This plate is the gripping face of a crane-hung vacuum lifter: it must hold twice a 1000 kg load at -0.7 bar, on panels as small as 550 x 1000 mm, and 150 are needed a year. A sponge seal is glued under its edge, reaching 15 mm outside it and, when squashed, 27 mm inside; the sponge gives 11 mm, and a tensioned band must press a rubber rim against the edge. Measured from the plate's centre, with y along its length, it hangs from two welded cross bars, each 215 mm long, at y = ±282 mm, and needs a G1/2 suction port at (165, 0) and a G1/8 sensing port at (170, 70). A 30 mm round G1/2 socket is welded on top over the suction port, and a steel strip that backs the sponge is welded underneath, 30 mm inside the edge.

Twice 9.81 kN at 70 kPa needs 0.28 m² inside the squashed seal. A plate of 444 x 872 mm gives 0.30 m², and with 15 mm of seal all round it still fits the smallest panel.

The corners have a 167 mm radius. A tensioned band presses only where it curves, and a wide curve lets the sponge follow without a kink.

Thickness is a matter of stiffness. Spread along the 818 mm sealed length and hung from bars 564 mm apart, 1000 kg bends 12 mm steel by about 0.9 mm, little against the sponge's 11 mm. At 8 mm it would be 3 mm. Nominal stress stays below 40 MPa, so plain S235 is enough.

The outline is laser-cut from flat sheet, with no tooling. Both ports are drilled and tapped after the bars, the socket and the strip are welded on, the G1/2 one through socket and plate together, so welding heat cannot pull the threads out of shape.

CAD program (build123d, mm):

```python
"""Suction plate."""

from build123d import *

G18 = (9.728, 0.907, 8.8)
G12 = (20.955, 1.814, 19)
PLATE_W, PLATE_L, PLATE_R, PLATE_T = 444, 872, 167, 12
PORT_X = 165  # suction port, near the edge so that its hose clamp can be reached
SENSE_AT = (170, 70)  # tapping for the vacuum switch
CUT = Mode.SUBTRACT

with BuildPart() as plate:
    with BuildSketch():
        RectangleRounded(PLATE_W, PLATE_L, PLATE_R)
        with Locations((PORT_X, 0)):
            Circle(G12[0] / 2, mode=CUT)
        with Locations(SENSE_AT):
            Circle(G18[0] / 2, mode=CUT)
    extrude(amount=PLATE_T)

result = plate.part
```
